A spraying drone's electronics sit on a flat deck under a lift-off cover. This part keeps mist and wash water out between the two.

- Deck outline, from its centre: sides at x = ±140 mm, ends at y = ±179.5 mm, four diagonal faces where |x| + |y| = 228 mm, corners rounded 15 mm.
- The cover's lower edge is 1.6 mm thick. Its outside runs about 1.5 mm in from the deck's edge, and it closes to 2 mm above the deck.
- On each diagonal face a rubber foot 40.6 mm wide also comes down to 2 mm above the deck.
- Four cover brackets, centred at y = ±26 mm on both sides, stand on the deck from x = ±133.4 mm inward.
- The cover is opened for service and must seal again.
- 200 a year.

The seal has to fill a 2 mm gap under a thin edge without pushing the cover up. Soft closed-cell foam does that: at 3 mm thick it is squeezed by a third.

The outside follows the deck's edge, so the strip can be placed by eye. It is 5.5 mm wide. The cover's edge presses between 1.5 and 3.1 mm in, which leaves foam on both sides of it, 2.4 mm on the inside. The inner edge, at x = 134.5 mm, is 1.1 mm from the bracket feet at 133.4 mm. A strip 6.5 mm wide would leave only 0.1 mm there. That is too little for soft foam placed by eye: a foot could come to stand on the strip and tilt.

I make it as one closed loop, because a joint in the strip would be a place for water to enter. Laser cutting from sheet needs no die, which suits 200 a year, and follows the rounded corners directly. The foam must be free of chlorine, such as plain EPDM: neoprene and PVC foams give off hydrogen chloride under the laser.

The model, in CadQuery:

```python
"""Deck gasket."""

import math

import cadquery as cq

LOWER_PLAN, LOWER_CORNER = (140, 179.5, 228), 15  # half width, half length, x + y on the diagonal faces
DECK_GASKET_W, DECK_GASKET_T = 5.5, 3  # closed-cell foam round the deck's edge, clear of the bracket feet and squeezed a third by the cover


def both_sides(half):
    return half + [(-x, y) for x, y in reversed(half)]


def octagon(plan, corner, height):
    """The deck's outline: square ends and sides, with a face at 45 degrees between them."""
    x, y, cut = plan
    return (
        cq.Workplane("XY")
        .polyline(both_sides([(cut - y, -y), (x, x - cut), (x, cut - x), (cut - y, y)]))
        .close()
        .extrude(height)
        .edges("|Z")
        .fillet(corner)
    )


x, y, cut = LOWER_PLAN
opening_plan = (x - DECK_GASKET_W, y - DECK_GASKET_W, cut - DECK_GASKET_W * math.sqrt(2))

gasket = octagon(LOWER_PLAN, LOWER_CORNER, DECK_GASKET_T).cut(
    octagon(opening_plan, LOWER_CORNER - DECK_GASKET_W, DECK_GASKET_T)
)

result = gasket
```
